This is the main lens of a narrow-beam stage light. Light reaches it as if from a point on the axis, 125 mm behind its seat, and should leave nearly parallel over a width of at least 165 mm. The source is an LED with visible structure, so the lens should also blur its image by 2 to 3 degrees.

The seat is four ribs with M3 threads on an 88 mm radius, at 45 degrees to the vertical. The bore round them is 190.8 mm across. A glass window lies 8 mm ahead of the seat, and the screw heads (5.6 mm across, 2.4 mm high) must fit under it too. The chamber is sealed and gets hot from a 117 W LED. We build 3,000 a year.

In polycarbonate, with an index of 1.586, a plain lens with one curved face needs a radius of 0.586 × 125 = 73 mm. That is less than half the width asked, so the curve has to be cut into Fresnel rings. Polycarbonate also stands more heat than acrylic. The part is injection moulded.

Thirty-four rings at 2.5 mm pitch cover 170 mm. Each facet's slope is worked out to turn its own ray parallel to the axis. The 3 degree draft on the steps between facets makes them a little steeper, so the outermost rays lean inward by about 1.3 degrees, which is still nearly parallel. The rings face the source, and at least 1.8 mm of sheet remains between them and the front.

The front carries shallow domes, 5 mm apart with a 34 mm radius. At their edges they bend light by 2.5 to 2.9 degrees, which blurs the LED's image. Round domes only 4.7 mm across would leave a fifth of the front flat between them and pass a faint sharp image, so these are 5.8 mm across and meet. They also run on half a dome past the last ring, to blur the light from its edge. The program cuts the caps off at 0.6 of the pitch, just below the sheet's face; at 0.49 they would hang 0.04 mm clear of it. They stop short of the screws, so the heads sit flat. The rim is 3.5 mm thick; with a screw head that makes 5.9 mm of the 8. The outside is 189 mm across, 0.9 mm a side inside the bore.

CAD program (FreeCAD, mm):

```python
"""Fresnel lens. Each ring's facet turns the ray from the focus nearly parallel to the axis."""

from math import atan2, cos, degrees, dist, hypot, radians, sin, sqrt, tan
import FreeCAD as App
import Part
from FreeCAD import Vector

LENS_R = 94.5
LENS_T = 3.5
LENS_WEB = 1.8
LENS_SCREW_R = 88
RING_PITCH, RING_COUNT, FOCUS, INDEX = 2.5, 34, 125, 1.586
CELL_PITCH, CELL_D, CELL_R = 5, 5.8, 34  # wide enough for the domes to meet
CLEAR = {3: 3.4, 4: 4.5, 8: 8.4}


def ring(radius, count, start=0):
    return [(radius * cos(radians(start + 360 * k / count)), radius * sin(radians(start + 360 * k / count))) for k in range(count)]


def slope(length, angle):
    return abs(length) * tan(radians(angle))


LENS_SCREWS = ring(LENS_SCREW_R, 4, 45)

root, rings = LENS_T - LENS_WEB, []
for k in range(RING_COUNT):
    ray = atan2((k + 0.5) * RING_PITCH, FOCUS)
    depth = max(RING_PITCH * sin(ray) / (INDEX - cos(ray)), 0.1)
    rings += [(k * RING_PITCH + bool(k) * slope(depth, 3), root - depth), ((k + 1) * RING_PITCH, root)]

profile = rings + [(RING_COUNT * RING_PITCH + 1, 0), (LENS_R - 0.1, 0), (LENS_R, LENS_T), (0, LENS_T)]
outline = Part.makePolygon([Vector(x, 0, z) for x, z in profile + profile[:1]])
lens = Part.Face(outline).revolve(Vector(0, 0, 0), Vector(0, 0, 1), 360)

screw_holes = [
    Part.makeCone(CLEAR[3] / 2 + slope(LENS_T, 1), CLEAR[3] / 2, LENS_T, Vector(x, y, 0))
    for x, y in LENS_SCREWS
]
lens = lens.cut(screw_holes)

field = RING_COUNT * RING_PITCH
count, rim = round(2.4 * field / CELL_PITCH) | 1, sqrt(CELL_R ** 2 - CELL_D ** 2 / 4)
grid = [
    ((i - count // 2) * CELL_PITCH * sqrt(3) / 2, (j - count / 2 + 0.25 + i % 2 / 2) * CELL_PITCH)
    for i in range(count)
    for j in range(count)
]
cells = [p for p in grid if hypot(*p) < field + CELL_D / 2]  # covers the last ring to its edge
cells = [p for p in cells if all(dist(p, screw) > CELL_PITCH + 1 for screw in LENS_SCREWS)]  # flat under the screws' heads
cut_off = 90 - degrees(0.6 * CELL_PITCH / CELL_R)  # cut off just below the sheet's face
domes = [
    Part.makeSphere(CELL_R, Vector(x, y, LENS_T - rim), Vector(0, 0, 1), cut_off, 90, 360)
    for x, y in cells
]
lens = lens.multiFuse(domes)

result = lens
Part.show(result)
```
